Please design the strip that clamps a door's glass along the top or bottom of its window, seen from inside the cabinet. It goes on after the door has been coated and glazed, and must come off again if a pane breaks. The window is 418 mm wide and should stay clear.

All distances run outward from the window's edge. Foam tape on the glass covers 1 to 8 mm. It is 3 mm thick and must end at 2.1 mm. That happens when the strip lies flat on a steel rail whose top runs from 10 to 22 mm. The rail's outer side drops 8 mm from there to its foot. It has 2.7 mm holes for 3.5 mm tapping screws at 14.5 mm, one in the middle and one 195 mm to each side.

Similar strips up the window's sides end level with this edge, and their outer faces stand 23.5 mm beyond the window's sides. A gasket seat begins at 57 mm. Yearly need: 3,000.

With only three screws, 195 mm apart, a flat strip would bow between them and let the tape relax. This one has a lip folded down along its outer edge, 6 mm deep overall. The lip raises the bending stiffness more than twenty times, from about 2 to nearly 50 mm⁴. It also hangs over the outside of the rail with 0.5 mm of play, which places the bead before the screws go in.

It is laser cut and folded from 1 mm DC01. Because it is fitted after glazing, it is powder coated as a loose part.

The flat is 23 mm wide and starts 0.5 mm outside the window's edge. It therefore covers the full width of the tape, stays out of the view and leaves a 0.5 mm gap to the side strips.

Holes of 4 mm give the 3.5 mm screws some play over the rail's holes. At 465 mm long, the bead ends flush with the outer faces of the side strips.

The model, in FreeCAD:

```python
"""Long bead."""

import math

import FreeCAD as App
import Part
from FreeCAD import Vector

SKIN = 1.2
THIN = 1
WINDOW_W = 418
GLASS = 5
BED = 2.1
BEAD_Z, BEAD_SCREW = SKIN + GLASS + 2 * BED, 14.5
LONG_SCREWS = (-195, 0, 195)


def folded(t, start, corner, end, bend=1):
    """Section of sheet that lies outside a line running along +y, then down; bend is the inside radius in thicknesses."""
    inner, outer = bend * t, bend * t + t
    cy, cz = corner[0] - inner, corner[1] - inner

    def on_bend(radius, angle):
        a = math.radians(angle)
        return Vector(0, cy + radius * math.cos(a), cz + radius * math.sin(a))

    p1 = Vector(0, start[0], start[1])
    p2 = Vector(0, end[0], end[1])
    p3 = Vector(0, end[0] + t, end[1])
    p4 = Vector(0, start[0], start[1] + t)
    edges = [
        Part.LineSegment(p1, on_bend(inner, 90)),
        Part.Arc(on_bend(inner, 90), on_bend(inner, 45), on_bend(inner, 0)),
        Part.LineSegment(on_bend(inner, 0), p2),
        Part.LineSegment(p2, p3),
        Part.LineSegment(p3, on_bend(outer, 0)),
        Part.Arc(on_bend(outer, 0), on_bend(outer, 45), on_bend(outer, 90)),
        Part.LineSegment(on_bend(outer, 90), p4),
        Part.LineSegment(p4, p1),
    ]
    return Part.Face(Part.Wire([edge.toShape() for edge in edges]))


def bar(section, length):
    return section.translated(Vector(-length / 2, 0, 0)).extrude(Vector(length, 0, 0))


def glazing_bar(section, length, screws, hole):
    """y is measured outward from the window's edge."""
    part = bar(section, length)
    holes = [Part.makeCylinder(hole / 2, 2 * BEAD_Z, Vector(x, BEAD_SCREW, 0)) for x in screws]
    return part.cut(holes)


length = WINDOW_W + 47
screws = LONG_SCREWS

result = glazing_bar(folded(THIN, (0.5, BEAD_Z), (22.5, BEAD_Z), (22.5, BEAD_Z - 5)), length, screws, 4)
Part.show(result)
```
